Pulling this part frees a pluggable module from its cage. Sizes in mm: x from the nose's shoulder toward the contacts, y from the centre line, z from the seam.

- Two cage tabs, 5 N each, rest in side pockets (floors at y 7.9, |z| up to 2.45) against shoulders at x 18.6. They must rest at y 8.4, and be lifted past y 8.75 by a forward pull of 1.6.
- Openings through the shoulders: |z| up to 1.2, back to x 22.
- Side channels: bed at y 8.45, outer limit 9.175.
- Under the nose: room from z -7.65 to -7.05.
- Stops: x -25.2 in front, x -16 behind, both at the sides of the nose.
- Two return springs, 1.7 in diameter, on y ±7.75, z -1.2, run back from x -15.85. They are 10 long at rest and push 2.7 to 4.6 N each.
- A moulded handle starts at x -35.9 and pulls with up to 50 N; release under 30 N.
- Yearly need: 50,000.

One strip of half-hard 304, 0.5 mm thick, does the whole job: a bridge under the nose, two arms along the sides, and a tongue for the handle. A progressive die makes it, with inside bend radii of 0.5.

The arms dip 0.75 mm, so their outer faces lie at y 8.4 where the tabs rest. Behind, a narrow wedge 2 mm high rises at 23 degrees. After 1.6 mm of travel its face is at y 9.08, 0.33 past the shoulder. The wedge is 1.77 long, so a tab never sits on its crest, and its tip turns in again to pass the cage's mouth.

Tabs lanced from the arms seat the springs without an added piece. With friction of 0.2, release takes 2 x (4.6 + 5 x tan 34°) = 16 N, leaving out the arms' rubbing on the pocket floors.

Cheeks 7.6 mm long meet the stops at both ends of travel. Four 2.2 mm holes key the handle; its 50 N loads the bends at the cheeks most, so the strip is half-hard.

The model, in FreeCAD:

```python
"""Latch slider."""

from math import copysign, radians, sin, tan

import FreeCAD as App
import Part
from FreeCAD import Vector

HALF_W = 18.35 / 2
HALF_H = 8.5 / 2
LATCH_X = 18.6
JOINT_X = -25.2
NOSE_BOTTOM = -HALF_H - 3.4
STRIP_T, BEND_R, STROKE = 0.5, 0.5, 1.6
ARM_Y = 8.9
ARM_Z = 2.35
ARM_LOW = -3.3
WEDGE_Z = 1
BRIDGE_Z = NOSE_BOTTOM + STRIP_T / 2
CHEEK_FRONT, CHEEK_REAR, CHEEK_SLANT, HEEL_X = JOINT_X + STROKE, -16, 2.3, -2.4
DIP_X, DIP, DIP_ANGLE, ARM_END = 13.1, 0.75, 18, 18.1
WEDGE_RISE, WEDGE_ANGLE, TIP_ANGLE, WEDGE_END = 0.75, 23, 15, 21.6
DIP_Y = ARM_Y - DIP
WINDOW_XS, WINDOW_Z, WINDOW = (-9.2, -5.9), -1.2, 2.1
LANCE_X, LANCE_Y = WINDOW_XS[1] + WINDOW / 2 - BEND_R - STRIP_T / 2, 7.15
APRON_X, APRON_Y, ANCHOR_X, ANCHOR_Y = -34, 9, -40.3, 7
BEND_RELIEF_X, BEND_RELIEF_Y = CHEEK_FRONT - 1, 7.8
KEY_HOLE_X, KEY_HOLE_YS, KEY_HOLE_D = -38.2, (-4.8, -1.6, 1.6, 4.8), 2.2
BRIDGE = [(ANCHOR_X, ANCHOR_Y, 1), (APRON_X, ANCHOR_Y, 0.3), (APRON_X, APRON_Y, 1), (BEND_RELIEF_X, APRON_Y, 0.3),
          (BEND_RELIEF_X, BEND_RELIEF_Y, 0.3), (CHEEK_FRONT, BEND_RELIEF_Y, 0.3)]
ARM = [(CHEEK_FRONT, ARM_Z, 0.4), (ARM_END, ARM_Z, 0.25), (ARM_END, WEDGE_Z, 0.25), (WEDGE_END, WEDGE_Z, 0.25),
       (WEDGE_END, -WEDGE_Z, 0.25), (ARM_END, -WEDGE_Z, 0.25), (ARM_END, -ARM_Z, 0.25), (HEEL_X, -ARM_Z, 0.25),
       (HEEL_X, ARM_LOW, 0.3), (CHEEK_REAR + CHEEK_SLANT, ARM_LOW, 0.5), (CHEEK_REAR, ARM_LOW - CHEEK_SLANT, 0.5)]


def run(height, angle):
    """How far a face that leans by the angle moves over its height."""
    return abs(height) * tan(radians(angle))


def outline(corners):
    """A face from corners (u, v) or (u, v, radius)."""
    points = [Vector(c[0], c[1], 0) for c in corners]
    rounds = []
    for c, before, p, after in zip(corners, points[-1:] + points[:-1], points, points[1:] + points[:1]):
        r = c[2] if len(c) == 3 else 0
        back, ahead = (before - p).normalize(), (after - p).normalize()
        half = back.getAngle(ahead) / 2
        middle = p + (back + ahead).normalize() * (r / sin(half) - r)
        rounds.append((r, p + back * (r / tan(half)), middle, p + ahead * (r / tan(half))))
    edges = []
    for (r, start, middle, end), following in zip(rounds, rounds[1:] + rounds[:1]):
        if r:
            edges.append(Part.Arc(start, middle, end).toShape())
        edges.append(Part.LineSegment(end, following[1]).toShape())
    return Part.Face(Part.Wire(edges))


def both_sides(corners):
    """Half an outline, closed by its mirror image."""
    return corners + [(c[0], -c[1], *c[2:]) for c in reversed(corners)]


def strip(points, radius, thickness):
    """The edge view of a bent strip along its middle line."""
    points = [Vector(p[0], p[1], 0) for p in points]
    legs = [(b - a).normalize() for a, b in zip(points, points[1:])]
    left, right = [], []
    for p, before, after in zip(points, legs[:1] + legs, legs + legs[-1:]):
        miter = Vector(-before.y - after.y, before.x + after.x, 0) * (thickness / 2 / (1 + before.dot(after)))
        bend = copysign(thickness / 2, before.cross(after).z)
        left.append((p.x + miter.x, p.y + miter.y, radius - bend))
        right.append((p.x - miter.x, p.y - miter.y, radius + bend))
    # the strip's ends are cut square
    for side in (left, right):
        side[0], side[-1] = side[0][:2], side[-1][:2]
    return outline(left + right[::-1])


radius = BEND_R + STRIP_T / 2
root_y, root_z = ARM_Y - radius, BRIDGE_Z + radius
crest_x, crest_y = LATCH_X + run(WEDGE_RISE, 90 - WEDGE_ANGLE), DIP_Y + WEDGE_RISE
path = [(CHEEK_FRONT, ARM_Y), (DIP_X, ARM_Y), (DIP_X + run(DIP, 90 - DIP_ANGLE), DIP_Y), (LATCH_X, DIP_Y),
        (crest_x, crest_y), (crest_x + 2, crest_y - run(2, TIP_ANGLE))]

# the arm dips to let the cage's tab in; the wedge that lifts it is longer than the stroke, so the tab
# never rests on the crest, and the tip turns in again to pass the cage's mouth
side_view = (
    outline([(CHEEK_FRONT, root_z), *ARM, (CHEEK_REAR, root_z)])
    .rotated(Vector(0, 0, 0), Vector(1, 0, 0), 90)
    .extrude(Vector(0, HALF_W + 1, 0))
)
arm = (
    strip(path, radius, STRIP_T)
    .translated(Vector(0, 0, BRIDGE_Z))
    .extrude(Vector(0, 0, -2 * BRIDGE_Z))
    .common(side_view)
)
# the bend's outline is drawn in y and z
bend = (
    strip([(root_y - 1, BRIDGE_Z), (ARM_Y, BRIDGE_Z), (ARM_Y, root_z + 0.5)], radius, STRIP_T)
    .rotated(Vector(0, 0, 0), Vector(1, 1, 1), 120)
    .translated(Vector(CHEEK_FRONT, 0, 0))
    .extrude(Vector(CHEEK_REAR - CHEEK_FRONT, 0, 0))
)
front_window, rear_window = [
    Part.makeBox(WINDOW, HALF_W, WINDOW, Vector(x - WINDOW / 2, 0, WINDOW_Z - WINDOW / 2)) for x in WINDOW_XS
]
front_window = front_window.makeFillet(
    STRIP_T / 2, [e for e in front_window.Edges if abs(e.tangentAt(e.FirstParameter).y) > 0.9]
)
# the rear window is lanced and bent in, as the spring's seat
lance = (
    strip([(LANCE_X + 1, ARM_Y), (LANCE_X, ARM_Y), (LANCE_X, LANCE_Y)], radius, STRIP_T)
    .translated(Vector(0, 0, WINDOW_Z - WINDOW / 2))
    .extrude(Vector(0, 0, WINDOW))
)
arm = arm.fuse(bend).cut(front_window).cut(rear_window).fuse(lance).removeSplitter()

slider = (
    outline(both_sides([*BRIDGE, (CHEEK_FRONT, root_y), (CHEEK_REAR, root_y)]))
    .translated(Vector(0, 0, NOSE_BOTTOM))
    .extrude(Vector(0, 0, STRIP_T))
)
for y in KEY_HOLE_YS:
    slider = slider.cut(Part.makeCylinder(KEY_HOLE_D / 2, STRIP_T, Vector(KEY_HOLE_X, y, NOSE_BOTTOM)))
slider = slider.fuse(arm).fuse(arm.mirror(Vector(0, 0, 0), Vector(0, 1, 0))).removeSplitter()

result = slider
Part.show(result)
```
